Please draw a seat for a satellite aerial on top of a helicopter's tail boom.

The aerial is a disc 44 mm across and 12 high, weighs 35 g and has a flat underside for bonding. It also holds a compass, so keep magnetic material away. Its underside must be level and lie 32 mm above the boom's axis. Its lead leaves forward.

The boom is a round aluminium tube, 55 mm outside. Its top may not be drilled here, because a drive belt runs inside. Take the aerial's centre as the origin along the boom: a fin ends 42 mm ahead of it.

The seat sees wind, vibration and the odd knock in transport, but no other load. It lives outdoors. 100 a year.

With no drilling allowed, I bond the bracket, so the main question is glue area. A block 30 mm wide and 46 long is hollowed to 55.2 mm, which leaves 0.1 mm for glue on the 55 mm tube. It touches about 32 x 46 mm of the boom, nearly 1,500 mm², ample for a 35 g aerial.

PA12 is not magnetic, so it leaves the compass alone. Printing it in powder gives saddle and plate in one piece without a mould, which suits 100 a year.

The plate on top is 2.5 mm thick and its upper face lies 32 mm above the boom's axis, as asked. In the middle it is 52 mm long, which carries the whole 44 mm disc. It runs out into two tapered wings, 136 mm across in all, with 3 mm corner radii.

The model, in build123d:

```python
"""Aerial bracket, about the boom's axis under the aerial's centre. Forward is -y, and left is +x."""

from build123d import *

BOOM_Z = 440
BOOM_D = 55
GNSS_Z = (472, 484)
WING_SPAN = 136


def outline(points, r=0, grow=0, plane=Plane.XY):
    """A polygon with rounded corners."""
    area = sum(a[0] * b[1] - a[1] * b[0] for a, b in zip(points, [*points[1:], points[0]]))
    with BuildSketch(plane) as shape:
        Polygon(*(points if area > 0 else points[::-1]), align=None)
        if grow:
            offset(amount=grow, kind=Kind.INTERSECTION)
        if r:
            fillet(shape.vertices(), r)
    return shape.sketch


def block(x, y, z, mode=Mode.ADD):
    """A box between two values on each axis."""
    with Locations((sum(x) / 2, sum(y) / 2, sum(z) / 2)):
        Box(abs(x[1] - x[0]), abs(y[1] - y[0]), abs(z[1] - z[0]), mode=mode)


def rod(a, b, d, mode=Mode.ADD):
    add(Solid.make_cylinder(d / 2, (Vector(b) - Vector(a)).length, Plane(a, z_dir=Vector(b) - Vector(a))), mode=mode)


def about(size):
    return (-size / 2, size / 2)


def both_sides(points):
    """A symmetric outline from its left half."""
    return [*points, *[(-x, y) for x, y in points[::-1]]]


top = GNSS_Z[0] - BOOM_Z
with BuildPart() as bracket:
    extrude(outline(both_sides([(20, -27), (WING_SPAN / 2, -11), (WING_SPAN / 2, 20), (20, 25)]), 3, plane=Plane.XY.offset(top)), amount=-2.5)
    block(about(30), about(46), (20, top - 1))
    rod((0, -30, 0), (0, 30, 0), BOOM_D + 0.2, Mode.SUBTRACT)

result = bracket.part
```
